A transformer's removable yoke is a closed box made of two halves that meet at x = 0, and this is one half. Take the fixed case's end face as y = 0, with z across from the middle. Two tongues of the case, 9.8 mm wide and 9 mm deep in x, enter to y = 24.4 at z = ±49.8; a 5 mm screw crosses each at y = 18, and its nut presses on this half's outer face. On one tongue a 2 mm wide key reaches x = 11.5 and y = 12 at z = 51.5. Two coil sleeves, 15.6 mm wide and 10.8 mm deep, enter to y = 7.9 at z = ±38.5. Inside, a U-shaped core 18 mm thick has its back at y = 26.5 and its inner face at y = 14.5. Two springs 4.5 mm high push it forward; it must float about 1 mm and stay in when the yoke is off. Foot recesses, 16.5 x 3.5 mm, lie at z = ±39.5 in the outer edge. On the outer face, at z = 0, sits the M5 nut of a screw that clamps the busbar; the screw runs along y, 4.8 mm off that face, and the nut pushes away from the case with 100 N. Needed: 20,000 a year, V-0.

Everything enters this half either along y or from the open seam, so a straight pull along x can form it without slides. I use V-0 polycarbonate, 2 mm thick, with a welding lip like a step round the rim.

The mouths for tongues and sleeves have 3° of draft, because steel shuts off against steel there. Two runner ribs leave the core 0.4 mm of side play. Ledges 1.4 mm thick stop it at y = 13.5, which gives the 1 mm of float. They reach 3 mm past the seam, so core and springs stay put in the open half during assembly. A middle rib parts the springs and backs the core after 0.5 mm.

Round each screw a boss ends 0.2 mm from the tongue. Tightening therefore lands on a solid stack after 0.2 mm, and doesn't go on bending the wall.

The model, in build123d:

```python
"""Far yoke shell, on the +x side of the seam. Here y counts from the case's other end: the brief's y = 0 is y = 112."""

from math import copysign, radians, tan
from build123d import *

LENGTH, HEIGHT, THICK, WALL = 145, 114, 32, 2
HALF, TOP, FLOOR = THICK / 2, HEIGHT / 2, THICK / 2 - WALL
SPLIT = 112
PLAY = 0.2
YOKE_Y = SPLIT + PLAY
DRAFT, RIB_DRAFT, SHUT_DRAFT = 1, 0.6, 3
CORNER_R, EDGE_R, INSIDE_R = 1.4, 0.7, 0.5
LIP_W, LIP_H, LIP_PLAY = 0.9, 1, 0.1  # stepped ultrasonic seam
RIDGE_W, RIDGE_H, RIDGE_DRAFT, MELT = 0.6, 0.5, 29, 0.15  # energy director on the lip, and the film that it melts to
RIB = 1.2
RIB_Z = 15
RIB_TIP = 6
LEDGE_T = 1.4
LEDGE_TIP = -3
LUG_W = 11
LUG_H = 9
LUG_ROOT = 9.4
LUG_TIP = 7
LUG_WALL = 1.2
LUG_BACK = 2.2
LUG_SET = 0.4
LUG_NUT_W, LUG_NUT_T, LUG_SLOT, LUG_AXIS = 8.4, 3.1, 5.4, 4.8  # for a clamp screw M5 and its nut ISO 4035
FOOT_Z, FOOT_W, FOOT_DEEP = 39.5, 16.5, 3.5
NOTCH_Y, NOTCH_L, NOTCH_W, NOTCH_DEEP = 139, 1.8, 3.6, 0.8
PANEL_DEEP = 0.25  # sunk fields for the polarity marks
YOKE_PANEL = (124, 133.5, 0, 13)
CORE_BUILD = 12
CORE_W = 18
CUT_Y = 120.5
CORE_Y1 = 138.5
LEG_Z = 38.5
CORE_PLAY, FLOAT, OVERTRAVEL = 0.4, 1, 0.5
CORE_SIDE = CORE_W / 2 + CORE_PLAY
TUBE_W = 21.6
TUBE_H = 15.6
SCREW_Y = 130
SCREW_Z = 49.8
SCREW_D = 5
TONGUE_X = 9
BOSS_D = 7.9
KEY_W = 2
KEY_X = 11.5
KEY_Z = 51.5
BOSS_X = TONGUE_X + PLAY
MOUTH = (LEG_Z, TUBE_H + 2, TUBE_W / 2 + 3 * PLAY), (SCREW_Z, 2 * (TOP - WALL - SCREW_Z), BOSS_X)  # z, width, depth
KEYWAY = KEY_Z, KEY_W + 2.5, KEY_X + 3 * PLAY
CUT, SIDES = Mode.SUBTRACT, (1, -1)


def drafted(plan, depth, angle=DRAFT, mode=Mode.ADD, blend=0):
    """Extrudes a sketch, its sides leaning in by the draft angle and the edges of its end blended."""
    for face in plan.faces():
        with BuildPart() as prism:
            extrude(face, depth)
            if angle:
                draft(prism.faces() - prism.faces().filter_by(Plane(face)), Plane(face), copysign(1, depth) * angle)
            if blend:
                fillet(prism.faces().sort_by(Axis(face.center(), face.normal_at()))[-1].edges(), blend)
        add(prism.part, mode=mode)


def pad(y0, y1, z, width, x0, x1, mode=Mode.ADD, angle=DRAFT, r=0):
    """A rectangle from y0 to y1 about height z, drawn from x0 to x1 and narrowing on the way."""
    with BuildSketch(Plane.YZ.offset(x0)) as plan:
        with Locations(((y0 + y1) / 2, z)):
            Rectangle(y1 - y0, width)
        if r:
            fillet(plan.vertices(), r)
    drafted(plan.sketch, x1 - x0, angle, mode)


def rib(y0, y1, z, width=RIB, tip=RIB_TIP):
    """A rib that stands on a shell's floor."""
    pad(y0, y1, z, width, FLOOR, tip, angle=RIB_DRAFT)


def clamp_lug():
    """Nut pocket between two slotted walls; it stands on z = 0, with the busbar toward -y."""
    with BuildPart() as lug:
        with BuildSketch():
            Rectangle(LUG_W, LUG_ROOT, align=(Align.CENTER, Align.MIN))
        extrude(amount=LUG_H, taper=RIB_DRAFT)
        with BuildSketch(Plane.YZ):
            Polygon((LUG_ROOT, 0), (LUG_ROOT, LUG_H), (LUG_TIP, LUG_H), align=None)
        extrude(amount=LUG_W, both=True, mode=CUT)
        with BuildSketch(Plane.XY.offset(LUG_H), mode=Mode.PRIVATE) as pockets:
            with Locations((0, LUG_WALL), (0, LUG_WALL + LUG_NUT_T + LUG_BACK)):
                Rectangle(LUG_NUT_W, LUG_NUT_T, align=(Align.CENTER, Align.MIN))
        drafted(pockets.sketch, -LUG_H, RIB_DRAFT, CUT)
        with BuildSketch(Plane.XZ):
            with Locations((0, LUG_AXIS)):
                Circle(LUG_SLOT / 2)
                Trapezoid(LUG_SLOT + 2 * LUG_H * tan(radians(DRAFT)), LUG_H, 90 + DRAFT, align=(Align.CENTER, Align.MIN))
        extrude(amount=-LUG_ROOT, mode=CUT)
    return Pos(0, LUG_SET) * lug.part


def yoke_inside(inset):
    """The yoke at the seam, set in from its outline."""
    with BuildSketch(Plane.YZ) as plan:
        with Locations(((YOKE_Y + LENGTH) / 2, 0)):
            Rectangle(LENGTH - YOKE_Y - 2 * inset, HEIGHT - 2 * inset)
        with Locations((LENGTH, FOOT_Z), (LENGTH, -FOOT_Z)):
            Rectangle(2 * (FOOT_DEEP + inset), FOOT_W + 2 * inset, mode=CUT)
    return plan.sketch


def hollow(inside, far):
    """Hollows a shell. The far one gets the seam's lip and energy director, the near one the rebate that this melts against."""
    # The director is drawn as moulded, 0.35 into the rebate's floor; its melt fills the gap over the lip
    if far:
        extrude(inside(WALL - LIP_W) - inside(WALL), LIP_H, dir=(-1, 0, 0))
        ridge = inside(WALL - (LIP_W + RIDGE_W) / 2) - inside(WALL - (LIP_W - RIDGE_W) / 2)
        drafted(Pos(X=-LIP_H) * ridge, -RIDGE_H, RIDGE_DRAFT)
    else:
        extrude(inside(WALL - LIP_W - LIP_PLAY), LIP_H + MELT, mode=CUT)
    drafted(inside(WALL), FLOOR, mode=CUT, blend=INSIDE_R)


def opening(y0, y1, z, width, x1, angle=DRAFT):
    """Cuts a shell from the seam up to x1, and the lip below."""
    pad(y0, y1, z, width, 0, x1, CUT, angle)
    pad(y0, y1, z, width, 0, -WALL, CUT, 0)


far = True

lug = clamp_lug()
screws = (SCREW_Y, SCREW_Z), (SCREW_Y, -SCREW_Z)
with BuildPart() as shell:
    pad(YOKE_Y, LENGTH, 0, HEIGHT, 0, HALF, r=CORNER_R)
    fillet(shell.faces().sort_by(Axis.X)[-1].edges(), EDGE_R)
    hollow(yoke_inside, far)
    for side in SIDES:
        # Recess and detent notch for a mounting foot
        pad(LENGTH - FOOT_DEEP, LENGTH + 1, side * FOOT_Z, FOOT_W, 0, HALF, CUT, -DRAFT)
        pad(NOTCH_Y - NOTCH_L / 2, NOTCH_Y + NOTCH_L / 2, side * FOOT_Z, NOTCH_W, HALF, HALF - NOTCH_DEEP, CUT)
        # Mouth for sleeve and tongue, and a runner for the closing core
        for z, width, x1 in MOUTH:
            opening(SPLIT - 1, CUT_Y, side * z, width, x1, SHUT_DRAFT)
        rib(YOKE_Y + WALL, LENGTH - WALL, side * RIB_Z, LEDGE_T, CORE_SIDE)
        if far:  # the ledge reaches past the middle, so that core and springs stay in the open shell
            rib(YOKE_Y + 2 * WALL, CORE_Y1 - CORE_BUILD - FLOAT, side * RIB_Z, LEDGE_T, LEDGE_TIP)
    if far:
        pad(SPLIT - 1, CUT_Y, *KEYWAY[:2], 0, KEYWAY[2], CUT, SHUT_DRAFT)
    # A cross rib guides the core's short legs; a middle rib parts the springs and backs the core
    rib(CUT_Y, CUT_Y + RIB, 0, 2 * (LEG_Z - CORE_PLAY) - CORE_BUILD)
    rib(CORE_Y1 + OVERTRAVEL, LENGTH - WALL, 0)
    with BuildSketch(Plane.YZ.offset(FLOOR)):
        with Locations(*screws):
            Circle(BOSS_D / 2)
    extrude(amount=BOSS_X - FLOOR, taper=DRAFT)
    with BuildSketch(Plane.YZ.offset(HALF)):
        with Locations(*screws):
            Circle(SCREW_D / 2 + PLAY)
    extrude(amount=BOSS_X - HALF, taper=RIB_DRAFT, mode=CUT)
    pad(*YOKE_PANEL, HALF, HALF - PANEL_DEEP, CUT, r=EDGE_R)
    with Locations(Plane.YZ.offset(HALF).location * Location((YOKE_Y + EDGE_R, 0), -90)):
        add(lug)

result = shell.part
```
